Where a curved belt hands cartons to a row of rollers there is a gap, and the end of the curve's housing is open. One piece should deal with both.

Origin: the end line of the curve, at the belt's top surface. Forward is the way the cartons go. The housing's two side skirts end on that line. They stand 710 mm apart over their outer faces and reach from 3 to 185 mm below the belt's surface. The belt turns down just behind the line, 3 mm away at its nearest. Ahead, a pusher's arm sweeps across the path from 76 mm on. Its bearing units run lower down, 50 to 140 mm below the belt's surface, and come as near as 8 mm to the line. The first roller's axis is 114.7 mm ahead; its diameter is 50 mm and its top is level with the belt.

Cartons weigh 15 kg and are at least 230 mm wide and long. They slide over all day. We build 30 a year.

One fold does both jobs. An upright face, 710 mm wide, closes the housing between the skirts down to their lower edge. It lies ahead of the line and clears the pusher's bearing units by 5 mm. At the top it turns forward into a lip that carries the cartons.

The pusher's arm limits the lip. It reaches 72 mm forward and stops 4 mm before the arm. From its end to the roller's axis there are 43 mm, which a 230 mm carton bridges easily. The lip lies 1 mm below belt and roller, so a carton's front edge has nothing to catch on.

I use 3 mm stainless 304, because sliding cartons would wear off paint. If one carton rests its 15 kg on the lip's edge over 230 mm of width, the moment is about 10 Nm. That gives 29 MPa in the bend. The lip itself sags by 0.2 mm. The upright face is held only at the skirts, so it twists too, and at mid-width that adds about 0.6 mm. The edge then lies some 1.8 mm below the roller's top, and the roller's round still lifts a carton's front edge. The sheet is laser-cut, folded once, welded to the skirts and passivated.

The part in build123d (millimetres):

```python
"""Exit plate. Closes the curve's end, and carries the cartons over to the first row roller.

The curve's end line is at x = 0, and forward is -x. y runs from the curve's centre, z from the floor; the belt's surface is at LEVEL.
"""

from build123d import *

Z = Vector(0, 0, 1)
LEVEL = 850  # top of belt and row rollers
THIN_T = 3
SKIRT_R = (650, 1360)
SKIRT_Z = (665, 847)
EXIT_LIP = 72


def middle(pair):
    return sum(pair) / 2


def extent(pair):
    return pair[1] - pair[0]


def bend_radius(t):
    return t if t < 6 else 1.5 * t


def folded(plane, path, t, length):
    """Sheet that follows a path of square corners, lies to its left, and runs half its length each way from the plane."""
    points = [Vector(*p) for p in path]
    lefts = [Z.cross((b - a).normalized()) * t for a, b in zip(points, points[1:])]
    inner = [points[0] + lefts[0], *(p + a + b for p, a, b in zip(points[1:], lefts, lefts[1:])), points[-1] + lefts[-1]]
    with BuildSketch(plane) as section:
        Polygon(*points, *inner[::-1], align=None)
        for p, q, a, b in zip(points[1:], inner[1:], lefts, lefts[1:]):
            for corner, outside in ((p, a.cross(b).Z > 0), (q, a.cross(b).Z < 0)):
                fillet(section.vertices().sort_by_distance(corner)[0], bend_radius(t) + t * outside)
    extrude(section.sketch, length / 2, both=True)


with BuildPart() as plate:
    folded(Plane.XZ.offset(-middle(SKIRT_R)), [(0, SKIRT_Z[0]), (0, LEVEL - 1), (-EXIT_LIP, LEVEL - 1)], THIN_T, extent(SKIRT_R))

result = plate.part
```
